- Upper half of the case round a drone's flight controller. 2,000 a year.
- Datum: board's underside, z = 0, which is also the parting with the tray; x to the tail, in mm.
- Tray: 74 × 44 outside, waisted to 40 wide, wall 1.8, with a lip 0.7 thick and 0.8 high along its inner edge.
- Board: 1.6 thick, 2 mm holes at (-30, ±14.2) and (22, ±14.2). Screws of 1.7 mm come up through it to z = 5.2.
- Upright sockets, 3.7 wide and topping out at z = 6.3. Six-pin (9.5 long) at (-19.5, ±14), (5.5, -14), (-13, 0); four-pin (7) at (-7, -14); three-pin (5.7) at (-7.5, 14); two-pin (4.5) at (2, 14).
- Lamp at (-6, 6). USB Micro-B on the +y side at x = 10, on a tongue of the board 9.8 wide that reaches y = 19.1; reset button on the -y side at x = 3.5. Servo header, 20.3 wide and up to z = 3.2, at the tail.
- A 25 mm buzzer is taped on top at x = 26.
- Light knocks, sun, dust.

Seven sockets, a lamp and three side openings in one thin shell make this a moulding. ABS is tough enough for knocks and doesn't conduct over an open board. Sun makes plain ABS brittle, so it must be moulded in black, with carbon black as the pigment.

The top lies at z = 7, just above the sockets, so plugs go in from outside while the sockets' rims stay sheltered. Each opening is 0.3 mm larger than its socket all round. The roof is flat for the buzzer's tape.

Four pillars of 4.2 mm come down to the board's upper face and clamp it against the tray. Their 1.35 mm holes are 4.1 mm deep and give the screws 3.6 mm of grip with room below the tip.

A rebate takes the tray's lip with 0.15 mm of play. Walls are 1.8 mm, with 1° of draft. The openings for USB, reset and servo header are notches in the rim; their edges lean 4°, so the mould halves shut without rubbing and need no slides.

The part in FreeCAD (millimetres):

```python
"""Autopilot lid."""

import math
import FreeCAD as App
import Part
from FreeCAD import Vector

SIDES = (-1, 1)
WALL, DRAFT, LIP_T, LIP_H, LIP_PLAY, BOARD_T = 1.8, 1, 0.7, 0.8, 0.15, 1.6
SHUT_OFF = 4  # the edges of notches lean, so that core and cavity shut without rubbing
PILLAR_D, PILOT_D, PILOT_DEPTH = 4.2, 1.35, 4.1
LAMP_HOLE_D = 2
PILOT_L, PILOT_W, PILOT_WAIST, PILOT_HALF_H = 74, 44, 40, 7
PILOT_SCREWS = [(x, s * 14.2) for x in (-30, 22) for s in SIDES]
PILOT_BOARD = (-34, 26, 17.9)  # nose, tail, half width
PILOT_SOCKETS = {"GPS": (6, -19.5, -14), "I2C": (4, -7, -14), "POWER": (6, 5.5, -14), "TELEM1": (6, -19.5, 14), "SWITCH": (3, -7.5, 14), "BUZZER": (2, 2, 14), "TELEM2": (6, -13, 0)}
RESET_X, PILOT_LAMP = 3.5, (-6, 6)
USB_X = 10
USB_TONGUE_W = 9.8
SOCKET_PITCH = 1.25
SOCKET_W = 3.7
PIN_PITCH = 2.54
PIN_W = 0.64
PIN_COLUMNS = 8
HEADER_Z = BOARD_T + PIN_W / 2 - PIN_PITCH


def rounded(corners, z=0):
    """A polygon of (x, y, corner radius)."""
    points = [Vector(x, y, z) for x, y, r in corners]
    arcs = []
    for i, (x, y, radius) in enumerate(corners):
        corner = points[i]
        back = (points[i - 1] - corner).normalize()
        ahead = (points[(i + 1) % len(points)] - corner).normalize()
        half_angle = back.getAngle(ahead) / 2
        setback = radius / math.tan(half_angle)
        middle = (back + ahead).normalize() * (radius / math.sin(half_angle) - radius)
        arcs.append((corner + back * setback, corner + middle, corner + ahead * setback))
    edges = []
    for arc, following in zip(arcs, arcs[1:] + arcs[:1]):
        edges.append(Part.Arc(*arc).toShape())
        edges.append(Part.LineSegment(arc[2], following[0]).toShape())
    return Part.Wire(edges)


def both_sides(half):
    return half + [(x, -y, r) for x, y, r in reversed(half)]


def socket_length(pins):
    return (pins - 1) * SOCKET_PITCH + 3.2


def notch(x0, x1, y0, y1, z0, z1):
    """An opening across the parting, as the lid has it: it holds that box, and widens toward the lid's rim."""
    lean = math.tan(math.radians(SHUT_OFF))
    sections = []
    for z in (-LIP_H, z1):
        w = lean * (max(-z0, z1) - z)
        sections.append(Part.makePolygon([
            Vector(x0 - w, y0 - w, z),
            Vector(x1 + w, y0 - w, z),
            Vector(x1 + w, y1 + w, z),
            Vector(x0 - w, y1 + w, z),
            Vector(x0 - w, y0 - w, z),
        ]))
    return Part.makeLoft(sections, True, True)


def header_mouth(x0, x1):
    half, high = PIN_COLUMNS * PIN_PITCH / 2 + 0.25, 1.5 * PIN_PITCH + 0.2
    return notch(x0, x1, -half, half, HEADER_Z - high, HEADER_Z + high)


def pilot_outline(inset, z=0):
    x, y, waist, cut = PILOT_L / 2 - inset, PILOT_W / 2 - inset, PILOT_WAIST / 2 - inset, 4.8 - 0.6 * inset
    quarter = [(15, waist, 12), (24, y, 12), (x - cut, y, 4 - inset), (x, y - cut, 4 - inset)]
    return rounded(both_sides([(-a, b, r) for a, b, r in reversed(quarter)] + quarter), z)


def body(inset, edge=1.5):
    """The body of the drafted lid, less an inset."""
    high = PILOT_HALF_H - inset
    top = pilot_outline(inset + high * math.tan(math.radians(DRAFT)), high)
    half = Part.makeLoft([pilot_outline(inset), top], True, True)
    rim = [e for e in half.Edges if e.CenterOfMass.z > high - 0.01]
    return half.makeFillet(max(edge - inset, 0.5), rim)


NOTCHES = [
    header_mouth(PILOT_BOARD[1], PILOT_L / 2 + 1),
    notch(USB_X - USB_TONGUE_W / 2 - 0.3, USB_X + USB_TONGUE_W / 2 + 0.3, 17.5, 23, 0, BOARD_T + 3.1),
    notch(RESET_X - 1, RESET_X + 1, -23, -17.5, -1.6, 1.4),
]

lid = body(0).cut(body(WALL))

# pillars, which end within the roof
pillar_h = PILOT_HALF_H - WALL / 2 - BOARD_T
r = PILLAR_D / 2
for x, y in PILOT_SCREWS:
    lid = lid.fuse(Part.makeCone(r, r + pillar_h * math.tan(math.radians(DRAFT)), pillar_h, Vector(x, y, BOARD_T)))

# rebate
rebate = Part.Face(pilot_outline(WALL - LIP_T - LIP_PLAY))
lid = lid.cut(rebate.extrude(Vector(0, 0, LIP_H + LIP_PLAY)))

for x, y in PILOT_SCREWS:
    lid = lid.cut(Part.makeCylinder(PILOT_D / 2, PILOT_DEPTH, Vector(x, y, BOARD_T)))

for opening in NOTCHES:
    lid = lid.cut(opening)

lid = lid.cut(Part.makeCylinder(LAMP_HOLE_D / 2, PILOT_HALF_H + 2, Vector(*PILOT_LAMP, -1)))

# sockets, through the roof
for pins, x, y in PILOT_SOCKETS.values():
    a, b = (socket_length(pins) + 0.6) / 2, (SOCKET_W + 0.6) / 2
    window = rounded([(x - a, y - b, 0.4), (x + a, y - b, 0.4), (x + a, y + b, 0.4), (x - a, y + b, 0.4)], PILOT_HALF_H - WALL - 1)
    lid = lid.cut(Part.Face(window).extrude(Vector(0, 0, WALL + 2)))

result = lid
Part.show(result)
```
